Battery and circuit board of a small swimming robot ride on one carrier inside a clear tube, and must slide out with it. Coordinates: x aft, z up from the tube's axis.

- Tube bore: 69 mm nominal, but may be 1.2 mm undersize. Free length x 81 to 189, between the floors of the end caps, but for the caps' fittings, whose hexagons are 11 mm across flats. At the front, three M8 shanks at y 0 and ±14, z −3 reach to x 89. At the rear, a vent's M8 shank at y −15, z −2 and a coaxial socket at y 0, z 27 reach forward to x 181; the coaxial socket's hexagon ends at x 187.
- Battery: 70 x 30 x 16 mm, 62 g, centred at x 125, underside at z −24.5. Held by a 12 mm strap.
- Board: 68 x 60 x 1.6 mm, centred at x 128, underside at z 8. Four 2.2 mm thread-forming screws at x 99 and 136, y ±26.
- Rear support: two M8 threaded shanks at y ±8.5, z 16, pointing forward to x 181. Their sealing nuts end at x 186.5 and must stay tight when the carrier comes off.
- Front support: only the tube.

Dry; 60 a year.

The carrier combines a trough, battery stops, screw posts and a foot. Printed in PA12 it is one piece with no tooling; built on end, it stays round.

The trough is 67 mm across with a 1.2 mm wall, so it still passes a 67.8 mm bore. A shelf carries the battery between end stops and side lips, with slots for the strap. Four posts with 1.7 mm pilots carry the board. The top is open for access, and a hoop closes the section behind the board.

The rear foot is a 2 mm plate with 8.3 mm holes. It goes against the sealing nuts and takes a second pair, so removing it leaves the seals alone. A rib braces it to the shelf.

At the front, a tongue 16 mm long and 7 mm wide has a pip that just reaches a 69 mm bore and springs back in a smaller one.

The model, in build123d:

```python
"""Tray. Half-round sled for battery and board; x aft, z up from the tube's axis."""

import math
from build123d import *

GAP = 0.3                      # play round printed seats
CUT = Mode.SUBTRACT
CAN_X = (76, 194)              # over both caps
TUBE_D = 75
TUBE_WALL = 3
CAP_FLOOR = 5
ENTRY_THREAD = 8
ENTRY_NUT_H = 2.5
REAR_SOCKETS = [(-8.5, 16), (8.5, 16)]
TRAY_D, TRAY_WALL, TRAY_X, TRAY_RIM = 67, 1.2, (82, 171.5), 7      # passes a cast tube whose bore is 1.2 undersize
HOOP_X, HOOP_WALL = (163, 168), 2.2
SHELF_Z, SHELF_T, FOOT_T = -24.5, 1.6, 2
TONGUE_L, TONGUE_W = 16, 7                 # springs against the tube
BATTERY, BATTERY_X = (70, 30, 16), 125
STRAP_W, STRAP_T = 12, 1
BOARD = (68, 60, 1.6)
BOARD_X = 128
BOARD_Z = 8
BOARD_HOLES = [(x, y) for x in (-29, 8) for y in (-26, 26)]
EAR_PILOT = 1.7


def block(x0, x1, y0, y1, z0, z1, mode=Mode.ADD):
    with Locations(((x0 + x1) / 2, (y0 + y1) / 2, (z0 + z1) / 2)):
        Box(abs(x1 - x0), abs(y1 - y0), abs(z1 - z0), mode=mode)


def rod(start, way, d, length, mode=Mode.ADD):
    with Locations(Plane(start, z_dir=way)):
        Cylinder(d / 2, length, align=(Align.CENTER, Align.CENTER, Align.MIN), mode=mode)


def outline(plane, points):
    with BuildSketch(plane) as sketch:
        with BuildLine():
            Polyline(*points, close=True)
        make_face()
    return sketch.sketch


def side(y):
    """The plane at y with sketch axes x and z; its normal points to the left."""
    return Plane.XZ.offset(-y)


DOWN = (0, 0, -1)
AFT = (1, 0, 0)
FORWARD = (-1, 0, 0)
LEFT = (0, -1, 0)

outer, inner = TRAY_D / 2, TRAY_D / 2 - TRAY_WALL
foot, eyes = CAN_X[1] - CAP_FLOOR - ENTRY_NUT_H, REAR_SOCKETS[0][1]
with BuildPart() as fittings:
    block(*TRAY_X, -outer, outer, SHELF_Z - SHELF_T, SHELF_Z)
    for way in (-1, 1):
        end = BATTERY_X + way * (BATTERY[0] / 2 + GAP)
        block(end, end + way * SHELF_T, -BATTERY[1] / 2, BATTERY[1] / 2, SHELF_Z, SHELF_Z + 5)
        for x in (BATTERY_X - 22, BATTERY_X + 22):
            block(x - 5, x + 5, way * (BATTERY[1] / 2 + GAP), way * (BATTERY[1] / 2 + GAP + SHELF_T), SHELF_Z, SHELF_Z + 8)
        block(BOARD_X + BOARD[0] / 2 - 6, BOARD_X + BOARD[0] / 2 - 2, way * (BOARD[1] / 2 - 2), way * outer, BOARD_Z - 4, BOARD_Z)
    for x, y in BOARD_HOLES:
        way = math.copysign(1, y)
        rod((BOARD_X + x, y, BOARD_Z), DOWN, 5.5, 7)
        block(BOARD_X + x - 2, BOARD_X + x + 2, y, way * outer, BOARD_Z - 7, TRAY_RIM)
    rod((TRAY_X[0], 0, 0), AFT, TRAY_D - TRAY_WALL, 100, Mode.INTERSECT)
with BuildPart() as tray:
    with BuildSketch(Plane.YZ.offset(TRAY_X[0])):
        Circle(outer)
        Circle(inner, mode=CUT)
        with Locations((0, TRAY_RIM)):
            Rectangle(TRAY_D, outer, align=(Align.CENTER, Align.MIN), mode=CUT)
    extrude(amount=TRAY_X[1] - TRAY_X[0])
    with BuildSketch(Plane.YZ.offset(HOOP_X[0])):
        Circle(outer)
        Circle(outer - HOOP_WALL, mode=CUT)
    extrude(amount=HOOP_X[1] - HOOP_X[0])
    add(fittings.part)

    # A tongue with a pip carries the front end on the tube, whatever its bore
    with Locations(*[(TRAY_X[0], way * (TONGUE_W + 1) / 2, -inner) for way in (-1, 1)]):
        Box(TONGUE_L, 1, 4, align=(Align.MIN, Align.CENTER, Align.CENTER), mode=CUT)
    with Locations(Plane((TRAY_X[0] + 3.5, 0, TRAY_WALL / 2 - outer), z_dir=DOWN)):
        Cone(3, 0.5, TUBE_D / 2 - TUBE_WALL - outer + TRAY_WALL / 2, align=(Align.CENTER, Align.CENTER, Align.MIN))

    # The foot hangs on the two M8 shanks, under a second pair of nuts, so the seals stay shut when it comes off
    bed = SHELF_Z - SHELF_T
    block(TRAY_X[1] - 1, foot, -12, 12, bed, SHELF_Z)
    edge = [(12, bed), (6, -10), (6, eyes - 10), (15.5, eyes - 5), (15.5, eyes + 5.5)]
    extrude(outline(Plane.YZ.offset(foot), edge + [(-y, z) for y, z in reversed(edge)]), FOOT_T, dir=FORWARD)
    extrude(outline(side(1), [(TRAY_X[1] - 2, SHELF_Z), (foot - 1, SHELF_Z), (foot - 1, eyes - 6)]), 2, dir=LEFT)
    for y, z in REAR_SOCKETS:
        rod((foot + 1, y, z), FORWARD, ENTRY_THREAD + GAP, FOOT_T + 2, CUT)
    with Locations(*[(BATTERY_X, way * (BATTERY[1] + STRAP_T + 0.4) / 2, SHELF_Z - SHELF_T / 2) for way in (-1, 1)]):
        Box(STRAP_W + 2, STRAP_T + 1, SHELF_T + 0.4, mode=CUT)
    for x, y in BOARD_HOLES:
        rod((BOARD_X + x, y, BOARD_Z), DOWN, EAR_PILOT, 8, CUT)

result = tray.part
```
